When a hoist rope goes slack, its turns can spring out of the drum's grooves and cross. A roller beside the drum should keep every turn in its groove.

- Drum: one layer of 4 mm rope at 200 mm pitch diameter, in grooves over 45 mm of its length. Their crests are 199.2 mm across.
- The roller turns on a fixed 8 mm steel axle, parallel to the drum and 117.5 mm from its axis. Clips on the axle will be placed to suit the roller.
- A drum flange, 208 mm across, begins 9 mm beyond one end of the grooves.
- The nearest housing wall is 18.7 mm from the axle's centre.
- Loose turns push with a few newtons. In normal running the rope should pass untouched, at 40 m/min.
- No lubrication near the rope. 200 a year.

The outside of the rope lies 102 mm from the drum's axis. To jump a groove, a turn must rise 1.6 mm, from its root at 98 mm to the crest at 99.6. A roller 30 mm across reaches in to 102.5 mm. It leaves 0.5 mm, so the rope runs free but cannot climb out. It also clears the housing wall by 3.7 mm.

It is 50 mm long, 2.5 mm past the grooves at each end, so the outermost turns are held too. That still leaves 6.5 mm to the flange, which would otherwise foul it.

Acetal runs dry on steel and does not mark the rope. A plain 8.2 mm bore on the axle is enough for so light and occasional a load, with no bearing. The roller is turned from rod with its edges broken, and parted off.

CAD program (CadQuery, mm):

```python
"""Pressure roller."""

import cadquery as cq

ROD_D = 8
ROLLER_D = 30
ROLLER_L = 50


def ring(outside, inside, length, edge=0.3):
    return (
        cq.Workplane("XY")
        .circle(outside / 2)
        .circle(inside / 2)
        .extrude(length)
        .edges("%CIRCLE")
        .chamfer(edge)
    )


def make_pressure_roller():
    return ring(ROLLER_D, ROD_D + 0.2, ROLLER_L, 0.5)


result = make_pressure_roller()
```
